Inside a walking robot, one piece must roof the battery bay and carry the electronics above it. Ten a year, indoors. Plan positions in mm from the body's centre, z from the middle of the hip servos.
- Bay: 106.6 × 35.6 inside, walls 2.4, tops at z 1.6. It widens for the pack's leads and for a finger, so both long walls are missing from x −53.3 to −31, and the −x end wall above y 2. Only the 106.6 × 35.6 needs a roof; the pack's plugs go up beside it. M2 threads at (±20,±22) and (±59,−5). The pack's top is at z −0.4; two foam pads, 20 × 20 × 3, stick to the roof's underside at (±39,0) and press it down.
- Computer: underside z 8.2, M2.5 holes (−2.5,±24.5) and (55.5,±24.5). Plugs are pushed into it by hand.
- Its memory card, 15 × 11, slides out toward −x from x −8.5 and must then drop into the bay.
- Header board: underside z 20.8, M2 hole (20.3,31.6).
- Converter: underside z 7, M2 holes (−38.5,−9.5) and (−52.5,9.5).
- Inertial sensor: underside z 11, M2 holes (−30,±7.5).
- Three supply wires, each 3 thick, pass side by side along x at (4,38) and (48,33.2); one more passes along y at (65.5,−14). All need tying down.

With four boards at four heights, a flat plate with standoffs is the simplest carrier. It prints in PETG on its flat underside, standoffs up, in 0.2 mm layers.

The plate is 2 mm thick and rests on the bay's walls, held by six screws. Where walls are missing, its −x corner is free, and the converter's post at (−52.5,9.5) stands 7.5 mm from the end wall. If a screwdriver pushes there with 20 N, a strip 15 mm wide sees 20 × 7.5 / (15 × 2² / 6) = 15 MPa and bends by about 0.14 mm, which PETG bears. The computer's holes lie outside the bay, so each of its posts stands on a short lug. These lugs are 3.2 mm thick because they bend when a plug is pushed in. The header board's post rises to z 20.8 from an arm that starts at one of the cover's screws.

A window of 23 x 18 mm lies beyond the computer's edge, where the memory card comes out, so the card drops through it into the bay. The inertial sensor stands partly above that window, high enough to leave the card's way free.

Three ears carry the wires. Each has a slot 2 mm wide, and a cable tie runs through it and round the ear's end.

The part in CadQuery (millimetres):

```python
"""Battery cover. Roofs the battery bay, and carries the computer with its header board, the inertial sensor, the converter and the supply wires"""

import math
import cadquery as cq

M2_CLEAR = 2.4
M2_PILOT = 1.7
M25_PILOT = 2.1
PLASTIC_GRIP = 2
POST_D = 6.4
BATTERY = (105, 34, 22)
BAY_PLAY = 0.8
BAY_WALL = 2.4
BAY_TOP = 1.6
COVER_X, COVER_Y, CARD_WINDOW = 20, 22, (-27, -4, 9)  # the memory card comes out through a window in the cover
HATCH_X = 59
HATCH_Y = -5
HATCH_POST_D = 9
BOARD_T = 1.6
BOSS_D = 4.8
PI_X = 36.5
PI_Z = 8.2
PI_LUG = 3.2
PI_LUG_LENGTH = 9
PI_HOLES = [(x, s * 49 / 2) for x in (-39, -39 + 58) for s in (1, -1)]
GPIO_X, GPIO_Y, GPIO_PITCH, GPIO_COLUMNS, GPIO_BASE = -10, 24.5, 2.54, 20, 2.5
HAT_HOLE = (5, 1.6)
HAT_PINS = (-4, -5.5)
HAT_COLUMNS = 8
HAT_SOCKET_H = 8.5
CONVERTER_AT = (-45.5, 0)
CONVERTER_Z = 7
CONVERTER_HOLES = [(7, -9.5), (-7, 9.5)]
IMU_AT = (-25, 0)
IMU_Z = 11
IMU_HOLES = [(-5, 7.5), (-5, -7.5)]
POWER_WIRE, TIE_EAR, TIE_SLOT = 3, (20, 8), (2, 3.5)  # 2.5 mm2 silicone wire, tied to ears of the battery cover
TRUNK_TIES, RETURN_TIE = [(4, 38), (48, 33.2)], (65.5, -14)  # three wires lie on two of the ears; the single wire hangs under the third
SIDES = (1, -1)


def bar(a, b, width):
    """The outline of a strut from a to b."""
    a, b = cq.Vector(*a), cq.Vector(*b)
    side = cq.Vector(0, 0, 1).cross((b - a).normalized()) * (width / 2)
    return [(p.x, p.y) for p in (a - side, b - side, b + side, a + side)]


def moved(points, *origins):
    return [(x + dx, y + dy) for dx, dy in origins for x, y in points]


BAY = (BATTERY[0] + 2 * BAY_PLAY, BATTERY[1] + 2 * BAY_PLAY)
SIDE_SCREWS = [(x * COVER_X, y * COVER_Y) for x in SIDES for y in SIDES]
HATCH_SCREWS = [(s * HATCH_X, HATCH_Y) for s in SIDES]
COVER_SCREWS = SIDE_SCREWS + HATCH_SCREWS  # HATCH_SCREWS are the two at the cover's ends
CONVERTER_BOSSES = moved(CONVERTER_HOLES, CONVERTER_AT)
IMU_BOSSES = moved(IMU_HOLES, IMU_AT)
PI_POSTS = moved(PI_HOLES, (PI_X, 0))
HAT_AT = (PI_X + GPIO_X - (GPIO_COLUMNS - HAT_COLUMNS) * GPIO_PITCH / 2 - HAT_PINS[0], GPIO_Y - HAT_PINS[1])
HAT_Z, HAT_POST = PI_Z + BOARD_T + GPIO_BASE + HAT_SOCKET_H, moved([HAT_HOLE], HAT_AT)
TRUNK_EARS = [(at, (0, 1, 0), 3 * POWER_WIRE / 2) for at in TRUNK_TIES]
RETURN_EAR = (RETURN_TIE, (1, 0, 0), POWER_WIRE / 2)

x0, x1, half = CARD_WINDOW
base = cq.Workplane("XY", origin=(0, 0, BAY_TOP))

cover = (
    base.rect(BAY[0] + 2 * BAY_WALL, BAY[1] + 2 * BAY_WALL)
    .extrude(PLASTIC_GRIP)
    .edges("|Z")
    .fillet(BAY_WALL)
)
for x, y in SIDE_SCREWS:
    cover = cover.union(base.center(x, y * 0.85).slot2D(abs(y) * 0.3 + POST_D, POST_D, 90).extrude(PLASTIC_GRIP))
cover = cover.union(base.pushPoints(HATCH_SCREWS).circle(HATCH_POST_D / 2).extrude(PLASTIC_GRIP))
cover = cover.union(base.polyline(bar((COVER_X, COVER_Y), HAT_POST[0], POST_D - 1)).close().extrude(PLASTIC_GRIP))

for (x, y), outward, half_bundle in TRUNK_EARS + [RETURN_EAR]:  # each tie runs through a slot and round its ear's end
    plane = cq.Plane(origin=(x, y, BAY_TOP), xDir=outward, normal=(0, 0, 1))
    ear = (
        cq.Workplane(plane)
        .center(-TIE_EAR[0] / 2, 0)
        .rect(TIE_EAR[0] + 2 * half_bundle, TIE_EAR[1])
        .extrude(PLASTIC_GRIP)
        .edges("|Z")
        .fillet(1)
    )
    slot = cq.Workplane(plane).center(-half_bundle - TIE_SLOT[0] / 2, 0).rect(*TIE_SLOT).extrude(PLASTIC_GRIP)
    cover = cover.union(ear.cut(slot))

cover = cover.cut(base.pushPoints(COVER_SCREWS).circle(M2_CLEAR / 2).extrude(PLASTIC_GRIP))
window = base.center((x0 + x1) / 2, 0).rect(x1 - x0, 2 * half).extrude(PLASTIC_GRIP).edges("|Z").fillet(2)
cover = cover.cut(window)

# the computer's lugs are thicker, for the push on its plugs
for x, y in PI_POSTS:
    lug = (
        base.center(x, y - math.copysign(PI_LUG_LENGTH / 2, y))
        .slot2D(PI_LUG_LENGTH + POST_D, POST_D, 90)
        .extrude(PI_LUG)
    )
    cover = cover.union(lug)

for points, d, pilot, top in (
    (PI_POSTS, POST_D - 0.4, M25_PILOT, PI_Z),
    (HAT_POST, POST_D - 0.4, M2_PILOT, HAT_Z),
    (IMU_BOSSES, BOSS_D, M2_PILOT, IMU_Z),
    (CONVERTER_BOSSES, BOSS_D, M2_PILOT, CONVERTER_Z),
):
    cover = cover.union(base.pushPoints(points).circle(d / 2).extrude(top - BAY_TOP))
    cover = cover.cut(base.pushPoints(points).circle(pilot / 2).extrude(top - BAY_TOP))

result = cover
```
